- Joins a steering fin to its shaft on an underwater vehicle, and is the fin's core.
- Datum: the hull's axis, mm outward along the shaft.
- Shaft: 18 diameter, ends at 127, with a reamed socket of 12, 25 deep. A 4 mm cross hole for a spring pin lies at 120.
- Fin: plastic, from about 131 to 350, with a round bore of 16.2 that ends at 221. An M5 cross screw at 148, square to the spring pin, holds it.
- In use the water bends the joint with 12 N m just outside the shaft, and the drive twists it with up to 10 N m.
- In a knock, no more than 80 N m of bending may reach the shaft, whose seal and bearings must stay whole.
- A damaged part is changed on board with hand tools.
- Always in sea water; 48 a year.

Two limits frame this part: it must stay straight at 12 N m and give way before 80. A neck of 9 mm does both. In titanium grade 2 it starts to yield at π x 9³ / 32 x 275 MPa = 20 N m. Even with 550 MPa over the whole section it passes on only 9³ / 6 x 550 = 67 N m. The metal bends far before it breaks, and it doesn't corrode in the sea.

The neck lies at 133 mm, just outside the shaft, so a bent spar doesn't jam in the socket. Its 4 mm radius avoids a notch. A torque of 10 N m makes 70 MPa of shear there.

All the rest is turned in line: a shank of 11.97 mm and 23 mm length for the socket, then 16 mm out to 220 mm for the fin. A 4 mm hole takes the spring pin, and an M5 thread runs through at 148 mm.

CAD program (CadQuery, mm):

```python
"""Fin spar. A bent one is changed by driving out its pin. The shaft's socket is blind, so the drive's oil stays in behind the seal."""

import cadquery as cq

FIN_SCREW_R = 148
FIN_SHAFT_TO = 127
SPAR_D = 16
SPAR_TO = 220
SPAR_SHANK = (12, 23)
SPAR_PLAY = 0.03
SPAR_NECK_D, SPAR_NECK_AT, SPAR_NECK_FILLET, SPAR_PIN_R = 9, 133, 4, 120
SPAR_PIN_D = 4  # nominal diameter: that of the drilled hole
FIN_SCREW_M = 5

SHANK_R, SPAR_FROM = (SPAR_SHANK[0] - SPAR_PLAY) / 2, FIN_SHAFT_TO - SPAR_SHANK[1]
SPAR_INNER = [(SHANK_R - 0.5, SPAR_FROM), (SHANK_R, SPAR_FROM + 0.5), (SHANK_R, FIN_SHAFT_TO), (SPAR_D / 2, FIN_SHAFT_TO)]
SPAR_OUTER = [(SPAR_D / 2 - 1, SPAR_TO), (SPAR_D / 2, SPAR_TO - 3)]

neck = (
    cq.Workplane("XZ")
    .moveTo(SPAR_NECK_D / 2 + SPAR_NECK_FILLET, SPAR_NECK_AT)
    .circle(SPAR_NECK_FILLET)
    .revolve(360, (0, 0), (0, 1))
)
pin_hole = cq.Workplane("YZ").moveTo(0, SPAR_PIN_R).circle(SPAR_PIN_D / 2).extrude(SPAR_D, both=True)
screw_hole = cq.Workplane("XZ").moveTo(0, FIN_SCREW_R).circle(FIN_SCREW_M / 2).extrude(SPAR_D, both=True)

spar = (
    cq.Workplane("XZ")
    .polyline([(0, SPAR_FROM), *SPAR_INNER, *SPAR_OUTER[::-1], (0, SPAR_TO)])
    .close()
    .revolve(360, (0, 0), (0, 1))
    .cut(neck)
    .cut(pin_hole)
    .cut(screw_hole)
)

result = spar
```
